Lying on the shelf behind a steel weightlifter figure, this part is the foot of the rack and the rear foot of the whole ornament. The datum is its centre.

- Two vertical 6 mm rods stand on it, 35 mm to each side, and reach 110 mm above the shelf. They must be located in both directions before they are joined.
- A 6 mm strut comes down on its top at the centre, at 45 degrees from the front. Its oval end is 8.5 mm long, front to back, and needs a joint all round.

Held by its body, the figure may be pushed with 50 N at the top of either rod, and nothing may stay bent. The part should be unobtrusive. 60 a year.

A flat strip, 84 x 14 x 3 mm, is stable on the shelf and hardly seen. It is laser cut from S355 and tumbled.

Two 6.3 mm holes, 70 mm apart, locate the uprights with 0.15 mm of play all round. The rods can stand through the strip on the welding table and be welded from above, so the underside stays flat.

The 14 mm width leaves 2.8 mm in front of and behind the strut's oval end for its weld. The strip runs 7 mm past each upright's centre, and its corners are rounded to 6 mm.

A sideways push on an upright gives 50 x 107 = 5.35 Nm. Beside the upright's weld the strip has 14 x 3²/6 = 21 mm³, so the stress is 255 MPa. S235 would yield there; S355 keeps a margin of 1.4.

The model, in CadQuery:

```python
"""Cross member."""

import cadquery as cq

RACK_X = 35
CROSS_W, CROSS_T, CROSS_R, CROSS_HOLE_D = 14, 3, 6, 6.3  # a flat strip on the table; the uprights stand in its holes
CROSS_L = 2 * RACK_X + CROSS_W
SIDES = (-1, 1)  # left and right

strip = (
    cq.Workplane("XY")
    .box(CROSS_L, CROSS_W, CROSS_T, centered=(True, True, False))
    .edges("|Z")
    .fillet(CROSS_R)
    .faces(">Z")
    .workplane(origin=(0, 0, CROSS_T))
    .pushPoints([(side * RACK_X, 0) for side in SIDES])
    .hole(CROSS_HOLE_D)
)

result = strip
```
